Design the dry tail of an underwater vehicle, six a year: a fair curve from a 324 mm hull to 257 over 360 mm, in sea at 3 MPa. A bulkhead's 200 mm spigot enters its aft face by 24 (two O-rings, eight M6 on 222 mm, the first 22.5° from the top); counted from that face, at 360 it enters a hull tube (bore 301 for 57, the first 19 at 305, radial M6 12 in at ±22.5, ±67.5, ±120 and ±165° from the top), and at 415 it carries a frame on six M5 on 282 mm (the first at the top), whose steering gear needs 250 mm clear. Four fin bearings stand at 215, at the top and every 90° from there (flange 60 seated 149 from the axis, barrel 36 with O-ring, three M4 on 48 mm), each with a 56 × 35 mm fin foot seated 154 out on M6 at 260 and 292, which holds a fixed fin 24 thick from 232 to 325, its root 159.5 out; each turning fin's tip, 334 out, takes 250 N.

The outside is curved, the inside follows it, and four fins need local thickness. Milled from bar, this would start as a 92 kg slug, so I cast it in sand round one core and machine only the seats, bores and spigot.

The wall is 10 mm. Under each fin a 70 mm wide pad comes in to 130.5 mm from the axis. That leaves 18.5 mm of bore to hold the bearing's barrel and its O-ring, and keeps 260 mm clear for the steering gear.

The spigot is 20 mm thick. Its radial screws lie in the tube's wide mouth and its two O-rings behind them, so no ring is dragged over a hole.

The weak place is the 4 mm land between a bearing bore and its aft M4. I estimate 125 MPa there at depth. A356 as cast gives about 83 and in the T6 temper 165, so the casting is heat-treated before it is cut.

The part in FreeCAD (millimetres):

```python
"""Tail housing. A356 in the T6 temper: as cast, it would yield round the stock bores at depth.

z runs forward from the aft face, and x points up. Sizes named _X count from the vehicle's stern, where that face lies at 520."""

import FreeCAD as App
import Part
from FreeCAD import Vector
from math import hypot, radians, sqrt, tan

HULL_R = 162
HULL_WALL = 12  # drawn tube, its bore within 0.2
ROOM_R = HULL_R - HULL_WALL
SEAL_R = 150.5  # machined bore of every tube end
SPIGOT_R = SEAL_R - 0.1
MOUTH_R = 152.5
TAIL_X = 880
LEAD_IN = 1.5  # length of the 30 degree lead-in for O-rings
END_SPIGOT, END_SCREW_AT = 55, 12  # screwed joints
END_SCREW_ANGLES = [side * angle for angle in (22.5, 67.5, 120, 165) for side in (1, -1)]  # uneven below, so that the tail goes on one way only
END_LAND, END_LAND_R = 19, MOUTH_R - 0.15  # the screws lie in the wide mouth, where no O-ring touches their holes
END_STEP = END_LAND - 0.5
END_WAY_R = 130
END_GROOVES = (26, 38)
GROOVE = {5.33: (4.3, 7.1), 3.53: (2.8, 4.7), 2.62: (2.0, 3.6)}  # AS568 cord: depth and width of its groove
RACK_PCR, RACK_SCREWS = 141, 6
CONE_END_X, CONE_END_R, CONE_CREST_X = 170, 42, 925  # one arc, whose crest lies a little ahead of the tail joint
CAST_X, CAST_WALL = 520, 10  # aft face of the dry tail housing
CAST_BORE_R, CAST_FLANGE = 100, 26
PAD_X, PAD_W = 698, 70  # inner pads under the fins
AFT_PCR = 111
AFT_SCREWS = 8
STOCK_X = 735
FIN_T = 24
STRIP_X = 752
STRIP_CHORD = 93
SHOE_X = 768
SHOE_WALL = 5.5
SHOE_SCREWS = (12, 44)
SEAT_R = 154  # floor under the shoe, and top of the stock housing
GLAND_FLANGE_D = 60
GLAND_FLANGE_T = 5
GLAND_D = 36
GLAND_PCR = 24
RUDDER, PLANES = 0, -90  # first fin of each pair, in degrees from the top
FIN_ANGLES = (RUDDER, RUDDER + 180, PLANES, PLANES + 180)
COARSE = {3: 0.5, 4: 0.7, 5: 0.8, 6: 1.0, 8: 1.25}
ORIGIN, AXIS = Vector(0, 0, 0), Vector(0, 0, 1)
FLIP = App.Placement(ORIGIN, App.Rotation(Vector(1, 0, 0), 180))


def pos(x, y, z):
    return App.Placement(Vector(x, y, z), App.Rotation())


def turn(angle):
    return App.Placement(ORIGIN, App.Rotation(AXIS, angle))


def outward(z, angle, r):
    """On a round piece: z points away from its axis, x along it."""
    axes = App.Rotation(Vector(0, 0, 1), Vector(0, -1, 0), Vector(1, 0, 0), "ZXY")
    return turn(angle) * App.Placement(Vector(r, 0, z), axes)


def spaced(count, first=0):
    return [first + 360 * k / count for k in range(count)]


def circle(r, count, z=0, first=0, under=False):
    """Places on a bolt circle, looking up, or down if they lie on an underside."""
    return [turn(a) * pos(r, 0, z) * (FLIP if under else App.Placement()) for a in spaced(count, first)]


def row(xs, z=0):
    return [pos(x, 0, z) for x in xs]


def within(frames, places):
    return [frame * place for frame in frames for place in places]


def placed(shape, places):
    return [shape.transformed(place.toMatrix()) for place in places]


def revolved(edges):
    return Part.Face(Part.Wire(edges)).revolve(ORIGIN, AXIS, 360)


def polyline(points):
    return Part.makePolygon([Vector(r, 0, z) for r, z in points]).Edges


def tapped(places, m, length):
    """Cutters for tapped holes, with the drill's point and the thread."""
    pitch = COARSE[m]
    r = round(m - pitch, 1) / 2
    depth = round(length + 1.5 * pitch + 0.1, 1)
    side = [(0, 0.5), (m / 2, 0.5), (m / 2, -length), (r, -length), (r, -depth), (0, -depth - r / tan(radians(59))), (0, 0.5)]
    return placed(revolved(polyline(side)), places)


def hoop(r0, r1, z0, z1):
    return revolved(polyline([(r0, z0), (r1, z0), (r1, z1), (r0, z1), (r0, z0)]))


def o_ring_grooves(bore_r, cord, starts):
    """Grooves in a spigot that seals in a bore: (root radius, from, to)."""
    depth, width = GROOVE[cord]
    return [(bore_r - depth, z, z + width) for z in starts]


def arc_through(r0, z0, r1, z1, crest):
    """Centre radius and radius of the arc through two points of a meridian whose crest lies at z = crest."""
    centre = (r0**2 - r1**2 + (z0 - crest) ** 2 - (z1 - crest) ** 2) / (2 * (r0 - r1))
    return centre, hypot(r0 - centre, z0 - crest)


CONE_ARC = arc_through(CONE_END_R, CONE_END_X, HULL_R, TAIL_X, CONE_CREST_X)


def cone_r(x, inset=0):
    return CONE_ARC[0] + sqrt((CONE_ARC[1] - inset) ** 2 - (x - CONE_CREST_X) ** 2)


def cone_arc(x0, x1, origin, inset=0):
    return [Vector(cone_r(x, inset), 0, x - origin) for x in (x0, (x0 + x1) / 2, x1)]


LEAD_RISE = LEAD_IN * tan(radians(30))


def end_screw_places(z, r):
    return [outward(z, a, r) for a in END_SCREW_ANGLES]


END_SEALS = o_ring_grooves(SEAL_R, 5.33, END_GROOVES)


def spigot_side(z, length):
    return [(SPIGOT_R, z), (SPIGOT_R, z + length - LEAD_IN), (SPIGOT_R - LEAD_RISE, z + length)]


def end_spigot_side(z):
    return [(END_LAND_R, z), (END_LAND_R, z + END_STEP), *spigot_side(z + END_STEP, END_SPIGOT - END_STEP)]


TAIL_L = TAIL_X - CAST_X
SPIGOT_RIM_HOLES = tapped(circle(RACK_PCR, RACK_SCREWS, TAIL_L + END_SPIGOT), 5, 12)
SPIGOT_SIDE_HOLES = tapped(end_screw_places(TAIL_L + END_SCREW_AT, END_LAND_R), 6, 12)
GLAND_SEAT = SEAT_R - GLAND_FLANGE_T
FIN_SEAT = (STOCK_X + 15, STRIP_X + STRIP_CHORD + 3, FIN_T + 2 * SHOE_WALL + 2, 7)  # from, to, width, corner
TAIL_AFT_HOLES = tapped(circle(AFT_PCR, AFT_SCREWS, 0, 180 / AFT_SCREWS, under=True), 6, 15)
GLAND_SCREWS = circle(GLAND_PCR, 3, first=60)


def tail_pad_holes(angle):
    pad = outward(-CAST_X, angle, 0)
    return tapped(within([pad * pos(STOCK_X, 0, GLAND_SEAT)], GLAND_SCREWS), 4, 9) + tapped(within([pad * pos(SHOE_X, 0, SEAT_R)], row(SHOE_SCREWS)), 6, 12)


def tail_room(past=1):
    """What the core leaves empty, with four pads under the fins."""
    top = TAIL_L + END_SPIGOT + past
    wall = cone_arc(CAST_X + CAST_FLANGE + 10, TAIL_X - 45, CAST_X, CAST_WALL)

    # Round the corner between the slope and the wall
    corner = 8
    foot = Vector(CAST_BORE_R, 0, CAST_FLANGE)
    slope = (wall[0] - foot).normalize()
    inward = Vector(-slope.z, 0, slope.x)
    wall_centre = Vector(CONE_ARC[0], 0, CONE_CREST_X - CAST_X)
    wall_radius = CONE_ARC[1] - CAST_WALL
    base = foot + inward * corner - wall_centre
    along = base.dot(slope)
    t = -along + sqrt(along**2 - base.dot(base) + (wall_radius - corner) ** 2)
    on_slope = foot + slope * t
    centre = on_slope + inward * corner
    on_wall = wall_centre + (centre - wall_centre).normalize() * wall_radius
    middle = centre + (on_slope + on_wall - centre * 2).normalize() * corner

    side = [
        Part.Arc(on_slope, middle, on_wall).toShape(),
        Part.Arc(on_wall, wall[1], wall[2]).toShape(),
        *polyline([(wall[2].x, wall[2].z), (END_WAY_R, TAIL_L - 10), (END_WAY_R, top), (0, top), (0, -past), (CAST_BORE_R, -past), (CAST_BORE_R, CAST_FLANGE), (on_slope.x, on_slope.z)]),
    ]
    room = revolved(side)

    depth, z = HULL_R - END_WAY_R, PAD_X - CAST_X
    pad = Part.makeBox(2 * depth, PAD_W, TAIL_X - PAD_X, Vector(ROOM_R - depth, -PAD_W / 2, z))
    pad = pad.cut(Part.makeCylinder(END_WAY_R + 0.5, TAIL_X - PAD_X + 2, Vector(0, 0, z - 1)))
    room = room.cut([pad.rotated(ORIGIN, AXIS, a) for a in spaced(4)]).removeSplitter()

    # Long edges where the sides of the pads meet the wall
    edges = [
        e for e in room.Edges
        if e.BoundBox.ZLength > 1.5 * PAD_W
        and e.CenterOfMass.z > z
        and hypot(e.CenterOfMass.x, e.CenterOfMass.y) > END_WAY_R + 5
    ]
    return room.makeFillet(3, edges)


cone = cone_arc(CAST_X, TAIL_X, CAST_X)
housing = revolved([
    Part.Arc(*cone).toShape(),
    *polyline([(cone[2].x, cone[2].z), *end_spigot_side(TAIL_L), (0, TAIL_L + END_SPIGOT), (0, 0), (cone[0].x, cone[0].z)]),
])
housing = housing.cut(tail_room())
housing = housing.cut(Part.makeCone(CAST_BORE_R + LEAD_RISE, CAST_BORE_R, LEAD_IN))
housing = housing.cut([hoop(r, r + 8, TAIL_L + z0, TAIL_L + z1) for r, z0, z1 in END_SEALS])

start, end, width, corner = FIN_SEAT
seat = Part.makeBox(end - start, width, HULL_WALL, Vector(-(end - start) / 2, -width / 2, 0))
seat = seat.makeFillet(corner, [e for e in seat.Edges if e.BoundBox.ZLength > HULL_WALL / 2])
housing = housing.cut(placed(seat, [outward((start + end) / 2 - CAST_X, a, SEAT_R) for a in FIN_ANGLES]))

glands = [outward(STOCK_X - CAST_X, a, GLAND_SEAT) for a in FIN_ANGLES]
gland_depth = GLAND_SEAT - END_WAY_R + 3
for cutter in (
    Part.makeCylinder(GLAND_FLANGE_D / 2 + 0.5, HULL_WALL),
    Part.makeCylinder(GLAND_D / 2, gland_depth, Vector(0, 0, -gland_depth)),
    Part.makeCone(GLAND_D / 2, GLAND_D / 2 + LEAD_RISE, LEAD_IN, Vector(0, 0, -LEAD_IN)),
):
    housing = housing.cut(placed(cutter, glands))

housing = housing.cut([hole for a in FIN_ANGLES for hole in tail_pad_holes(a)])
housing = housing.cut(TAIL_AFT_HOLES + SPIGOT_RIM_HOLES + SPIGOT_SIDE_HOLES)

result = housing.removeSplitter()
Part.show(result)
```
